The deck is the central panel of a small quadrotor. This piece is its middle layer, between two 0.5 mm skins of the same outline. Measure from the centre, with the four rotor arms along ±x and ±y.

- Each rotor arm, 35 mm wide at its root, lies on top, held by two M3 screws 76 mm out and 11.5 mm either side. It lifts up to 7.8 N at 223.5 mm.
- Under each arm two 4 mm thick tenons enter, from 51 to 62 mm and from 66 to 80 mm out. They reach through the finished panel, 4 mm deep.
- A power board hangs below on four 2.2 mm tapping screws, 13 mm out on the diagonals.
- A battery socket needs two M2.5 screws on one diagonal, 40.3 mm out and 12.5 mm either side.
- Cables climb through on another diagonal, 47 to 56 mm out.
- Mass matters. Dry air; 100 a year.

Skins of 0.5 mm and tenons 4 mm deep leave 3 mm for the core. Plywood is light, holds the skins apart and routes cleanly with all its holes in one set-up.

The outline is a 126 mm square turned 45 degrees, with a 35 mm wide lobe under each arm. The lobes match the arm roots and run out to 88 mm, which leaves over 7 mm of wood beyond the outer tenon. Radii of 15 mm blend lobes and square.

The slots are 4.35 mm wide and 0.3 mm longer than their tenons. Reliefs of 1.1 mm radius in the corners let square tenons seat after a 2 mm cutter.

On each diagonal a window from 44 to 57 mm out saves weight, and one of them passes the cables. A 6 mm rim remains outside it. Further round holes lighten the middle. The screw holes are 3.3 mm for M3 and 2.7 mm for the smaller screws, repeated on all four sides, so the core has no wrong way round.

CAD program (CadQuery, mm):

```python
"""Deck core."""

import cadquery as cq

SKIN, CORE = 0.5, 3
PANEL = CORE + 2 * SKIN
SLOT_PLAY, PANEL_PLAY = 0.3, 0.35  # along a slot, and across it; epoxy fills it, and seals the cores' cut edges
RELIEF_R = 1.1  # in slot corners, for a cutter of 2
M25_HOLE = 2.7
M3_HOLE = 3.3
ARM_ROOT_W = 35
ARM_SCREWS = [(76, -11.5), (76, 11.5)]
DECK_SIDE, DECK_LOBE_END, DECK_LOBE_R, DECK_BLEND_R = 126, 88, 4, 15
DECK_WINDOW = [(-18, 44), (18, 44), (26, 57), (-26, 57)]
DECK_HOLES = [(11, 33, 7), (26, 18, 6), (18, 26, 6), (11, 18, 5)]  # across, out, diameter; mirrored, on all four sides
DECK_CENTRE_HOLE = 10
UPRIGHT_TENON = (51, 62)  # stands dry in the deck
LEG_TENON = (66, 80)
POWER_HOLE_R = 13
XT60_EARS = (12.5, 40.3)


def mortise(start, end):
    """A slot along x for a sandwich panel, with a relief in each corner."""
    length, width, inset = end - start + SLOT_PLAY, PANEL + PANEL_PLAY, 1.3 * RELIEF_R
    return (
        cq.Workplane("XY", origin=((start + end) / 2, 0, 0))
        .rect(length, width)
        .extrude(thickness)
        .rarray(length - inset, width - inset, 2, 2)
        .circle(RELIEF_R)
        .extrude(thickness)
    )


def deck_plate():
    side = cq.Workplane("XY").polyline(DECK_WINDOW).close().extrude(thickness).edges("|Z").fillet(2)
    for a, b, d in [*DECK_HOLES, (*XT60_EARS, M25_HOLE)]:
        side = side.pushPoints([(a, b), (-a, b)]).circle(d / 2).extrude(thickness)
    side = side.pushPoints([(0, POWER_HOLE_R)]).circle(M25_HOLE / 2).extrude(thickness)

    arm = (
        cq.Workplane("XY")
        .pushPoints(ARM_SCREWS)
        .circle(M3_HOLE / 2)
        .extrude(thickness)
        .union(mortise(*UPRIGHT_TENON))
        .union(mortise(*LEG_TENON))
    )

    lobes = (
        cq.Workplane("XY")
        .rect(2 * DECK_LOBE_END, ARM_ROOT_W)
        .extrude(thickness)
        .edges("|Z")
        .fillet(DECK_LOBE_R)
    )
    deck = (
        cq.Workplane("XY")
        .rect(DECK_SIDE, DECK_SIDE)
        .extrude(thickness)
        .rotate((0, 0, 0), (0, 0, 1), 45)
        .intersect(cq.Workplane("XY").rect(2 * DECK_LOBE_END, 2 * DECK_LOBE_END).extrude(thickness))
        .union(lobes)
        .union(lobes.rotate((0, 0, 0), (0, 0, 1), 90))
        .edges("|Z")
        .filter(lambda e: max(abs(e.Center().x), abs(e.Center().y)) < DECK_LOBE_END - 2 * DECK_LOBE_R)
        .fillet(DECK_BLEND_R)
        .pushPoints([(0, 0)])
        .circle(DECK_CENTRE_HOLE / 2)
        .cutThruAll()
    )
    for turn in (0, 90, 180, 270):
        deck = deck.cut(side.rotate((0, 0, 0), (0, 0, 1), turn + 45))
        deck = deck.cut(arm.rotate((0, 0, 0), (0, 0, 1), turn))
    return deck


thickness = CORE

result = deck_plate()
```
